A mower charges itself by driving its nose onto two flat station pins. Behind each nose opening a pocket must hold one spring contact, insulate it and keep the pin on course. Zero is the pin's nominal centre, on the frame's front seat.

- Frame: two M5 threads, 24 mm apart, 28.5 mm up.
- Contact: a folded bronze strip, 70 mm wide. Its two leaves reach 81 mm forward and open to 14 mm above and below. Two M4 screws, 40 mm apart at pin height, clamp it from behind through metal sleeves 7 mm across and 3 long.
- Pin: 10 × 4 mm, up to 15 mm off sideways and 10 in height. A high pin lifts the upper leaf. It may push back with 50 N.
- Room: 60 mm to each side, 40 up, 45 down, 88 forward.
- 29.5 V, 5 A; rain and wet clippings.
- 2,400 a year.

The pocket must insulate and still take a push, so it is injection moulded in PA6-GF30, open to the front and drafted so that it leaves the mould straight.

Outside it is 114 × 58 mm and 82 deep, just beyond the leaves' tips. The walls taper from 4.2 mm at the back to 2 in front, which leaves about 106 mm inside for the 70 mm contact and a pin that comes in off centre. The roof stops at 42 mm, and the side walls slope down from there, so that a high pin can lift the upper leaf.

The back wall is 3 mm, the same as the sleeves. Two 7.3 mm holes let them pass, so the screws clamp metal on metal and the plastic can't creep and loosen the joint.

A tab rises from the back to the two M5 screws. A 50 N push from a pin that comes in 10 mm low, 38.5 mm below them, bends it with 1,925 N mm. Beside the holes 40 × 3 mm remains: 32 MPa, about a third of what the moist nylon bears.

The model, in FreeCAD:

```python
"""Contact carrier. The dark pocket behind a nose slot: it insulates the contact and guides the station's pin. z runs forward from the frame's seat, y up."""

import math

import FreeCAD as App
import Part
from FreeCAD import Vector

TUBE = 25
FRAME_TOP = 190
CONTACT_Z = 149
CONTACT_SCREWS = (-20, 20)
CARRIER, CARRIER_ROOF = (114, 58, 82, 4.2), 42  # width, height, depth, wall; the roof is short, so that a high pin can lift the upper leaf
CONTACT_SLEEVE = 7
CARRIER_T = 3
CARRIER_FILLET = 2
CARRIER_SCREWS = (-12, 12)


def rounded(corners, z=0, inset=0):
    """The wire of a convex, counterclockwise polygon of (u, v, corner radius), moved inwards by inset."""
    points = [Vector(u, v, z) for u, v, r in corners]
    ends, arcs = [], []
    for i, (u, v, r) in enumerate(corners):
        before = (points[i] - points[i - 1]).normalize()
        after = (points[(i + 1) % len(points)] - points[i]).normalize()
        inward = Vector(-before.y - after.y, before.x + after.x, 0)
        inward = inward * (1 / (1 + before.dot(after)))
        corner = points[i] + inward * inset
        if r:
            r -= inset
            trim = r * math.tan(before.getAngle(after) / 2)
            start, end = corner - before * trim, corner + after * trim
            middle = corner + inward * (r - r / inward.Length)
            arcs.append(Part.Arc(start, middle, end).toShape())
        else:
            start = end = corner
            arcs.append(None)
        ends.append((start, end))
    edges = []
    for i, arc in enumerate(arcs):
        if arc:
            edges.append(arc)
        edges.append(Part.LineSegment(ends[i][1], ends[(i + 1) % len(ends)][0]).toShape())
    return Part.Wire(edges)


def mirrored(half):
    """The corners of an outline that is symmetric about u = 0."""
    return half + [(-u, *rest) for u, *rest in half[::-1]]


def tapered(corners, z, height, taper):
    """A prism from z upwards that narrows by the taper angle."""
    inset = height * math.tan(math.radians(taper))
    return Part.makeLoft([rounded(corners, z), rounded(corners, z + height, inset)], True, True)


def holes(points, d):
    """Cylinders to be cut as holes."""
    return [Part.makeCylinder(d / 2, depth + 2, Vector(x, y, -1)) for x, y in points]


def at_height(edges, z):
    """Those of the edges that lie flat at z."""
    return [e for e in edges if all(abs(v.Z - z) < 0.01 for v in e.Vertexes)]


CARRIER_UP = FRAME_TOP - TUBE / 2 - CONTACT_Z

w, h, depth, wall = CARRIER
top = CARRIER_UP - 8
bottom = top - h

body = tapered(mirrored([(w / 2, bottom, 7), (w / 2, top, 7)]), 0, depth, 0.55)
flange = tapered(mirrored([(36, 0, 0), (22, CARRIER_UP + 10, 6)]), 0, CARRIER_T, 1)
body = body.fuse(flange).removeSplitter()

# the inner corner between the flange and the roof
root = [e for e in at_height(body.Edges, CARRIER_T) if abs(e.CenterOfMass.y - top) < 0.1]
body = body.makeFillet(CARRIER_FILLET, root)

pocket = tapered(
    mirrored([(w / 2 - wall, bottom + wall, 7 - wall), (w / 2 - wall, top - wall, 7 - wall)]),
    CARRIER_T, depth, -1.05)
pocket = pocket.makeFillet(CARRIER_FILLET, at_height(pocket.Edges, CARRIER_T))
body = body.cut(pocket)

roof_cut = [(h, CARRIER_ROOF), (12, CARRIER_ROOF), (0, depth + 1), (h, depth + 1), (h, CARRIER_ROOF)]
roof_cut = Part.Face(Part.makePolygon([Vector(-w, y, z) for y, z in roof_cut]))
body = body.cut(roof_cut.extrude(Vector(2 * w, 0, 0)))

for hole in (holes([(x, 0) for x in CONTACT_SCREWS], CONTACT_SLEEVE + 0.3)
             + holes([(x, CARRIER_UP) for x in CARRIER_SCREWS], 5.6)):
    body = body.cut(hole)

result = body.removeSplitter()
Part.show(result)
```
